Each caster of a small indoor cart has a steel stem, and each corner of the bottom tray has a socket made for 13 mm tube. This part joins the two.

Datum: the tray's underside, on the socket's axis.

- The socket is 26 mm deep, with a 14.2 mm mouth. From 3 mm up, three ribs on a 12.9 mm circle grip with 0.1 mm of interference; below that they slope out to the mouth. The underside round the mouth is flat to a radius of 7.5 mm.
- Water drips in through a 9 mm hole at the socket's end and must not reach the stem.
- The stem's knurled end is 7 mm thick and 20 mm long, above an 11.5 mm collar. It is pressed in for good.
- Load: 48 N upward from the collar, and 530 N mm of tilting.
- The buyer pushes the caster in by hand.
- Volume: 800,000 a year.

A flanged plug in PP does the job, closed at the top so that water runs over its roof and not onto the steel.

Four rings, 13 mm across and 6 mm apart, meet the socket's ribs. The slope at the foot of the ribs leads them in. The tilting moment is spread over the 18 mm from first to last ring: 530 / 18 = 29 N. Between the rings the core is 10.6 mm, which leaves a wall of 1.85 mm round the stem and no thick lump.

The 15.5 mm flange carries the weight on the tray's underside at less than 3 MPa. It is 2.5 mm thick and bevelled down to about the width of the collar. The stem's hole is 6.9 mm, with a countersunk mouth, and deeper than the stem needs.

The mould parts lengthwise, so the rings can all be 13 mm across, with no taper along the plug. Their flanks lie along the mould's pull, and lean 20 degrees from square to come free. One slide forms the hole.

CAD program (FreeCAD, mm):

```python
"""Stem adapter. A flanged plug that carries the stem. Its rings have the size of the 13 mm tube; its roof keeps water off the stem.
z = 0 is the flange's underside, 2.5 mm below the tray's; the plug points up."""

import math

import FreeCAD as App
import Part
from FreeCAD import Vector

EDGE_R = 0.5
GRIP = 0.1  # interference of the push fits, on the diameter
LEAD = 0.6  # lead-in chamfers
TUBE_D = 13
FLANGE_D, FLANGE_H, FLANGE_CHAMFER = 15.5, 2.5, 1.8
STEM_D = 7
PLUG_L, PLUG_CORE_D, PLUG_RINGS, PLUG_RING_W, PLUG_FLANK, PLUG_TOP = 24, 10.6, 4, 4, 70, 1.8
RING_Z = [FLANGE_H + PLUG_L * (k + 1) / PLUG_RINGS - PLUG_RING_W / 2 for k in range(PLUG_RINGS)]

ring_tip_w = PLUG_RING_W - (TUBE_D - PLUG_CORE_D) / math.tan(math.radians(PLUG_FLANK))

section = [
    (0, 0),
    (FLANGE_D / 2 - FLANGE_CHAMFER, 0),
    (FLANGE_D / 2, FLANGE_CHAMFER),
    (FLANGE_D / 2, FLANGE_H),
    (PLUG_CORE_D / 2, FLANGE_H),
]
for z in RING_Z:
    section += [
        (PLUG_CORE_D / 2, z - PLUG_RING_W / 2),
        (TUBE_D / 2, z - ring_tip_w / 2),
        (TUBE_D / 2, z + ring_tip_w / 2),
        (PLUG_CORE_D / 2, z + PLUG_RING_W / 2),
    ]
section.append((0, FLANGE_H + PLUG_L + LEAD))

profile = Part.makePolygon([Vector(x, 0, z) for x, z in section + section[:1]])
adapter = Part.Face(profile).revolve(Vector(0, 0, 0), Vector(0, 0, 1), 360)

# round the corners along the core, all but the one under the roof
corners = []
for edge in adapter.Edges:
    if len(edge.Vertexes) == 1:  # full circles have a single vertex
        p = edge.Vertexes[0].Point
        if abs(math.hypot(p.x, p.y) - PLUG_CORE_D / 2) < 1e-4 and p.z < FLANGE_H + PLUG_L - 1e-4:
            corners.append(edge)
adapter = adapter.makeFillet(EDGE_R, corners)

# stem socket, from below
csk_r = (STEM_D + LEAD) / 2
socket = Part.makeCylinder((STEM_D - GRIP) / 2, FLANGE_H + PLUG_L - PLUG_TOP)
countersink = Part.makeCone(csk_r, 0, csk_r / math.tan(math.radians(82 / 2)))
adapter = adapter.cut(socket).cut(countersink)

result = adapter
Part.show(result)
```
